This part joins a robot's upper arm tube to its shoulder housing so that a dealer can part them with a spanner. z = 0 is the housing's port face.

- Port: 150 outside, bore 120, 7.5 deep. Ten M6 hexagon screws on radius 67, at ±30, 60, 90, 120 and 150°, stay in place; washers 12 across, heads end 5.6 above the clamped rim. An M4 screw at 0°, 4 below the face, fixes the angle.
- Rubber band over the screws: 150 outside, 146 inside, from z 4. Its lip, radius 74 to 75, ends at z 11.3 and must be pressed back 0.3.
- Aluminium tube: starts at z 17, outside 108, bored to 103 for 26 mm; two holes for countersunk M3, 8 from its end, at 90 and 270°.
- A wire bundle, 4.4 across, passes through and needs tying.

Load: 330 Nm in bending or twist. 3,000 a year.

The screws stay put, so the 4 mm rim has ten keyholes: 12.4 mm openings pass the washers, and a 9° twist brings the 6.6 mm slots under them. A 119.92 mm spigot centres the flange, and a 4.1 mm notch in it takes the angle screw.

Between rim and tube a waist of 120 mm leaves room for the heads and a thin spanner. Over a washer there are 4.5 mm, and 4 once its screw is loosened half a turn, so the dealer needs a 10 mm spanner under 4 mm thick; many common ones are thicker. The face at z 11 presses the band's lip, round a 148 mm shoulder. A cone then leads down to the tube.

The plug is 25 mm long. Two lands of 102.92 mm centre the tube; between them lies 0.15 mm of epoxy, 19 mm long. 330 Nm shears it at about 1 MPa in twist, and at up to 2 MPa in bending. Two M3 threads back it up.

I turn it from thick 6061 tube, which saves cutting the middle out of solid bar, bore the way to 96 mm, mill the keyholes and anodise it, except on the plug, where the epoxy needs bare metal. A thin web inside has an eye for the wires' tie.

CAD program (build123d, mm):

```python
"""Shoulder tube flange."""

import math
from types import SimpleNamespace
from build123d import *

CLEARANCE = {2.5: 2.9, 3: 3.4, 4: 4.5, 5: 5.5, 6: 6.6, 8: 8.5}
HEX_HEAD = {3: (5.5, 2, 7, 0.5), 4: (7, 2.8, 9, 0.8), 6: (10, 4, 12, 1.6)}  # flats, height, washer and its thickness
LEAD_IN = 0.4
WIDE_FIT = 0.04  # off the radius of a spigot in a milled bore
SEAM_ANGLES = [side * a for side in (1, -1) for a in (30, 60, 90, 120, 150)]  # five screws a side
SPIGOT = 7
NOTCH_W = 4.1
NOTCH_Z = 1.5
BAND_T, WEAR_T, BAND_SEAT = 2, 1, 0.9
REAR_T = 4.5
LIP = 1.5
BEARING_W = 7
SEAL_W = 4
PRELOAD_H = 1.2
STANDOFF_H, BOARD_T = 22, 1.6
HUB_WALL = 3
STEADY_W = 4
RING_Z = 2.5
RING_H = 7
HOLDER_TURN = 40
ANCHOR_SCREW = 5


class Size(SimpleNamespace):
    """One size of joint module. z runs from the output face to the lid, and the side port looks along +x."""

    def __init__(self, **given):
        super().__init__(**given)
        s = self
        s.slope = math.tan(math.radians(s.tilt))
        s.inner_r = s.radius - s.wall
        s.spline_z = s.rim + s.groove
        s.mouth_z = s.spline_z + WEAR_T
        s.race_z = s.spline_z + s.spline_w
        s.plate_z = s.race_z + s.race_w + s.brim
        s.floor_z = s.plate_z + s.plate_t
        s.front_z = s.floor_z - BEARING_W
        s.seal_z = s.front_z - 1 - SEAL_W
        s.stack_z = s.floor_z + 1.5 + s.end_turn
        s.coil_top = s.stack_z + s.stack + s.end_turn
        s.sleeve_z = s.coil_top + 2.5
        s.sleeve_r = s.hole_r + 4
        s.deck_z = s.sleeve_z + REAR_T
        s.rear_z = s.deck_z - LIP - PRELOAD_H - BEARING_W
        s.end_r = s.rear[0] / 2 - 0.5
        s.hub_r = s.end_r + HUB_WALL
        s.tube_r = s.steady[0] / 2
        s.bore_r = s.tube_r + 0.5
        s.pilot_r = s.inner_seal[1] / 2 + 1.5
        s.pilot_z = s.race_z - 2.5
        s.lip_r = s.radius - BAND_T / 2
        s.anchor_r = s.tube_r + ANCHOR_SCREW
        s.board_z = s.deck_z + STANDOFF_H
        s.board_top = s.board_z + BOARD_T
        s.tube_top = s.board_top + RING_Z + RING_H
        s.holder = tuple(Vector(s.holder_r, 0).rotate(Axis.Z, HOLDER_TURN))[:2]
        s.gear_angles = [(k + 0.5) * 360 / s.gear_screws for k in range(s.gear_screws)]
        s.cam_angles = (45, 135, 225, 315)
        s.seat = Pos(0, 0, s.seat_z) * Rot(0, -s.tilt, 0)
        s.port = Plane((s.port_x, 0, s.port_z), x_dir=(0, 0, 1), z_dir=(1, 0, 0)).location


LARGE = Size(
    name="Large", radius=75, port_z=90, port_x=86, blend=(2.6, 3), seat_z=139, tilt=22, rim=4, groove=7,
    top=180, dome=420, apex=36, edge=12, lid_r=65.5, pillars={30: 60, 90: 55, 150: 50, 210: 50, 270: 55, 330: 60},
    wall=5, floor_t=15, ring_t=20, port_r=60, spigot_t=3, seam_d=6, seam_len=16, seam_r=67, twist=9, align_len=16,
    gear=32, gear_r=71, spline_r=55, spline_w=14, flex_r=40.5, race_w=23, roller_r=58, brim=4, plate_t=4,
    gear_d=5, gear_screws=12, mount_r=66, mount_len=40, output_r=50, output_len=40, cam_d=4, cam_r=21.5, cam_len=10,
    stator_r=50, rotor_r=31, stack=34, end_turn=8, hole_r=54, front=(35, 47, BEARING_W), rear=(30, 42, BEARING_W), seal=(38, 48, SEAL_W), snap_ring=True,
    tube_t=1, inner_seal=(20, 26, 4), steady=(20, 27, STEADY_W), key=(3, 1.8), plugs=("Mini-Fit 2x3", "Mini-Fit 2x3"),
    pin_r=44, ring_r=15, board_r=62, board_flat=53, holder_r=31, lead_y=-12, waves=(2, 4, 0.5, 340), clip=(1.5, 33, 3.9, 5.6),
    sockets=dict(port=(46, 0), tube=(-1, 39), motor=(44, -24), brake=(-40, -26)), motor_plug="MR30", amps=13, lead=16,
    rated=265, peak=330, speed=120, motor="3.3 Nm, 9 Nm peak")
MEDIUM = Size(
    name="Medium", radius=58, port_z=68, port_x=68, blend=(0.7, 2.5), seat_z=104.5, tilt=23, rim=3, groove=5,
    top=138, dome=320, apex=30, edge=11, lid_r=49.5, pillars={45: 45, 135: 40, 225: 40, 315: 45},
    wall=4.5, floor_t=12.5, ring_t=15, port_r=46.5, spigot_t=2.5, seam_d=4, seam_len=12, seam_r=51.5, twist=9, align_len=12,
    gear=25, gear_r=55, spline_r=42.5, spline_w=10, flex_r=31.5, race_w=17, roller_r=44.5, brim=3, plate_t=3,
    gear_d=4, gear_screws=12, mount_r=51, mount_len=30, output_r=38.5, output_len=30, cam_d=3, cam_r=18, cam_len=8,
    stator_r=38, rotor_r=24, stack=25, end_turn=6, hole_r=42, front=(30, 42, BEARING_W), rear=(25, 37, BEARING_W), seal=(32, 42, SEAL_W), snap_ring=True,
    tube_t=1, inner_seal=(17, 23, 3), steady=(17, 23, STEADY_W), key=(3, 1.8), plugs=("Micro-Fit 2x2", "Mini-Fit 2x3"),
    pin_r=33, ring_r=13, board_r=50, board_flat=42, holder_r=27, lead_y=-10, waves=(2, 3, 0.5, 180), clip=(1.5, 28.6, 3.5, 5),
    sockets=dict(port=(35, 0), tube=(0, 30), motor=(28.5, -21.3), brake=(-31, -24)), motor_plug="MR30", amps=10, lead=16,
    rated=129, peak=150, speed=180, motor="1.6 Nm, 4.4 Nm peak")
SMALL = Size(
    name="Small", radius=44, port_z=61.5, port_x=54.2, blend=(7, 2.5), seat_z=90, tilt=23, rim=2.5, groove=4,
    top=116, dome=260, apex=20, edge=9, lid_r=36.5, pillars={60: 45, 180: 40, 300: 45},
    wall=4, floor_t=10, ring_t=13, port_r=34.5, spigot_t=2, seam_d=3, seam_len=10, seam_r=38.5, twist=12, align_len=10,
    gear=20, gear_r=40.5, spline_r=33, spline_w=8.5, flex_r=25.5, race_w=14, roller_r=33.5, brim=2.5, plate_t=3,
    gear_d=3, gear_screws=8, mount_r=37.5, mount_len=25, output_r=29.5, output_len=20, cam_d=3, cam_r=16, cam_len=8,
    stator_r=26, rotor_r=17.5, stack=15, end_turn=4.5, hole_r=29.5, front=(25, 37, BEARING_W), rear=(20, 32, BEARING_W), seal=(28, 35, SEAL_W), snap_ring=False,
    tube_t=1, inner_seal=(15, 21, 3), steady=(15, 21, STEADY_W), key=(2, 0.7), plugs=("Micro-Fit 2x2", "Micro-Fit 2x2"),
    pin_r=22, ring_r=12, board_r=38, board_flat=31, holder_r=22, lead_y=-6, waves=(1, 3, 0.4, 65), clip=(1.2, 23.9, 3, 4.4),
    sockets=dict(port=(26, 0), tube=(-2, 24), motor=(19.5, -15.8), brake=(-16, -27)), motor_plug="Micro-Fit 3", amps=3, lead=22,
    rated=40, peak=56, speed=180, motor="0.5 Nm, 1.5 Nm peak")
UPPER_R, FORE_R, TUBE_WALL, PLUG_LEN, PLUG_WALL = 54, 42.5, 3, 25, 3
SEAT_WALL, PLUG_LAND, BOND = 2.5, 3, 0.15  # the tubes' ends are bored; two lands centre a plug, with toughened epoxy on bare metal between them
TUBE_SCREW_Z = 8
TUBE_SCREW_ANGLES = (90, 270)
WEB_W, WEB_T, EYE_D, EYE_ANGLE = 7, 2.5, 3.5, -40  # a web in each tube flange, with an eye for the wires' tie
TUBE_ENDS = {  # module size, tube radius, collar, cone
    "Shoulder tube flange": (LARGE, UPPER_R, 2, 4), "Elbow tube flange": (MEDIUM, UPPER_R, 2, 3),
    "Forearm tube flange": (MEDIUM, FORE_R, 2, 3), "Wrist tube flange": (SMALL, FORE_R, 12, 3)}
DOWN = (Align.CENTER, Align.CENTER, Align.MAX)


def polar(r, angle, z=0):
    return (r * math.cos(math.radians(angle)), r * math.sin(math.radians(angle)), z)


def facing(origin, z_dir, x_dir=None):
    return Plane(origin, x_dir=x_dir, z_dir=z_dir).location


def corners(profile):
    """The points (r, z) of a half section; a third number on a corner is its chamfer."""
    points = []
    for k, (r, z, *size) in enumerate(profile):
        for other in (profile[k - 1], profile[(k + 1) % len(profile)]) if size else ():
            step = size[0] / math.dist(other[:2], (r, z))
            points.append((r + (other[0] - r) * step, z + (other[1] - z) * step))
        if not size:
            points.append((r, z))
    return points


def turned(profile):
    with BuildPart() as piece:
        with BuildSketch(Plane.XZ):
            with BuildLine():
                Polyline(corners(profile), close=True)
            make_face()
        revolve(axis=Axis.Z)
    return piece.part


def keyhole_d(s):
    return HEX_HEAD[s.seam_d][2] + 0.4


def flange_cuts(s):
    """What a flange loses: ten keyholes in its rim and the alignment notch in its spigot."""
    with BuildPart() as cuts:
        with BuildSketch():
            for a in SEAM_ANGLES:
                with BuildLine(mode=Mode.PRIVATE):
                    way = CenterArc((0, 0), s.seam_r, a, s.twist)
                SlotArc(way, CLEARANCE[s.seam_d])
                with Locations(polar(s.seam_r, a + s.twist)):
                    Circle(keyhole_d(s) / 2)
        extrude(amount=s.rim)
        with Locations((s.port_r, 0, -NOTCH_Z)):
            Box(10, NOTCH_W, SPIGOT, align=DOWN)
    return cuts.part


def rim_profile(s):
    """Spigot, rim and waist, as every flange has them."""
    return [(s.port_r - s.spigot_t, 0), (s.port_r - s.spigot_t, -SPIGOT), (s.port_r - WIDE_FIT, -SPIGOT, LEAD_IN), (s.port_r - WIDE_FIT, 0),
            (s.radius, 0, 0.3), (s.radius, s.rim), (s.port_r, s.rim)]


def tube_stop(name):
    """From a tube flange's face to where its tube begins."""
    s, _, collar, cone = TUBE_ENDS[name]
    return s.spline_z + collar + cone


def tube_flange_bore(name):
    s, tube_r, *_ = TUBE_ENDS[name]
    return min(tube_r - TUBE_WALL - PLUG_WALL, s.port_r - s.spigot_t - 2)


def tube_flange_profile(name):
    s, tube_r, collar, _ = TUBE_ENDS[name]
    stop, land, bond = tube_stop(name), tube_r - SEAT_WALL - WIDE_FIT, tube_r - SEAT_WALL - BOND
    way, bore, end = tube_r - TUBE_WALL - PLUG_WALL, tube_flange_bore(name), stop + PLUG_LEN
    return [*rim_profile(s), (s.port_r, s.spline_z - BAND_SEAT), (s.lip_r, s.spline_z - BAND_SEAT), (s.lip_r, s.spline_z), (s.radius, s.spline_z),
            (s.radius, s.spline_z + collar), (tube_r, stop), (land, stop), (land, stop + PLUG_LAND), (bond, stop + PLUG_LAND),
            (bond, end - PLUG_LAND), (land, end - PLUG_LAND), (land, end, 1), (way, end, 1), *[(way, stop), (bore, stop, 1)] * (bore < way),
            (bore, WEB_T), (bore - WEB_W, WEB_T, 0.8), (bore - WEB_W, 0, 0.8)]


def tie_eye(name):
    return polar(tube_flange_bore(name) - EYE_D / 2 - 1, EYE_ANGLE)


def tube_screws(r, z):
    return [Rot(0, 0, a) * facing((r, 0, z), (1, 0, 0)) for a in TUBE_SCREW_ANGLES]


def plug_screws(name):
    """The plug's two M3 threads, in line with the tube's holes; only the forearm's flange has them a quarter turn round."""
    turn = Rot(0, 0, 90 * (name == "Forearm tube flange"))
    return [turn * place for place in tube_screws(TUBE_ENDS[name][1] - SEAT_WALL, tube_stop(name) + TUBE_SCREW_Z)]


name = "Shoulder tube flange"

with BuildPart() as flange:
    add(turned(tube_flange_profile(name)), rotation=(0, 0, 10))
    add(flange_cuts(TUBE_ENDS[name][0]), mode=Mode.SUBTRACT)
    with Locations(*plug_screws(name)):
        Cylinder(3 / 2, PLUG_WALL + 1, align=DOWN, mode=Mode.SUBTRACT)
    with Locations(tie_eye(name)):
        Hole(EYE_D / 2)

result = flange.part
```
